At the lower end of a carrier's suspension strut, this part links the damper's rod and the coil spring to the arm. A 10 mm pin, the datum, crosses a fork 13 mm wide whose cheeks reach 14 mm from the pin toward the spring; the strut tilts up to 8 degrees from square in it, on a bought plain bush of 10 x 12 x 10 mm. The rod is 18 mm thick with an M12 end 14 mm long, and its shoulder stops 34 mm above the pin. Springs of 24 to 24.4 mm bore and 30 to 35 mm outside diameter begin at 21 mm and push with up to 1,500 N, in mud and spray; 300 a year cover all of them.

Rod, spring and pin all meet here, so one turned piece of C45 carries all three and nothing can shift between them.

The foot is 18 mm round, milled to 12.4 mm across flats, which leaves 0.3 mm at each side in the fork. The flats run up to 17 mm: when the strut tilts by 8 degrees, the corners of the cheeks rise to about 16 mm.

Above them a 32 mm flange, 3 mm thick, reaches past the middle of every spring's wire. A 23 mm pilot centres their bores with 0.5 mm or a little more to spare, so one eye serves them all.

The M12 thread is 16 mm deep for the rod's 14 mm, so the rod tightens on its shoulder. Its drilled hole ends 6.5 mm above the cross bore. That bore is reamed to 12 mm H7 for the bush, which sees 1,500 / (10 x 10) = 15 MPa.

CAD program (FreeCAD, mm):

```python
"""Shock eye. Lower eye and spring seat; the damper's rod screws into it."""

import FreeCAD as App
import Part
from FreeCAD import Vector

ROD_D, EYE_TIP, EYE_FLAT_W, EYE_FLAT_TOP, SEAT_D, SEAT_Z, SEAT_T = 18, 11, 12.4, 17, 32, 18, 3
EYE_BUSH_OD = 12
SPRING_PILOT_D = 23
EYE_TOP = 34
EYE_TAP = 16
PILOT = {5: (4.2, 2.5), 10: (8.5, 4.5), 12: (10.2, 5.5), 20: (17.5, 7.5)}  # tap drill, and its depth beyond a blind thread


def turned(*section):
    """A half section of (diameter, z) corners, revolved about z."""
    points = [Vector(d / 2, 0, z) for d, z in section]
    face = Part.Face(Part.makePolygon(points + points[:1]))
    return face.revolve(Vector(0, 0, 0), Vector(0, 0, 1), 360)


def tapped(d, depth):
    """A blind thread from z = 0 downward, with its pilot hole."""
    drill, beyond = PILOT[d]
    return turned((0, 0), (d, 0), (d, -depth), (drill, -depth), (drill, -depth - beyond), (0, -depth - beyond))


seat = SEAT_Z + SEAT_T
eye = turned(
    (0, -EYE_TIP), (ROD_D - 2, -EYE_TIP), (ROD_D, 1 - EYE_TIP), (ROD_D, SEAT_Z), (SEAT_D, SEAT_Z), (SEAT_D, seat),
    (SPRING_PILOT_D, seat), (SPRING_PILOT_D, EYE_TOP - 1), (SPRING_PILOT_D - 2, EYE_TOP), (0, EYE_TOP))
eye = eye.cut(tapped(12, EYE_TAP).translated(Vector(0, 0, EYE_TOP)))
for y in (-EYE_FLAT_W / 2 - ROD_D, EYE_FLAT_W / 2):
    eye = eye.cut(Part.makeBox(ROD_D, ROD_D, EYE_TIP + EYE_FLAT_TOP, Vector(-ROD_D / 2, y, -EYE_TIP)))
eye = eye.cut(Part.makeCylinder(
    EYE_BUSH_OD / 2, ROD_D, Vector(0, -ROD_D / 2, 0), Vector(0, 1, 0)))  # H7 for a wrapped bush 10 x 12

result = eye.removeSplitter()
Part.show(result)
```
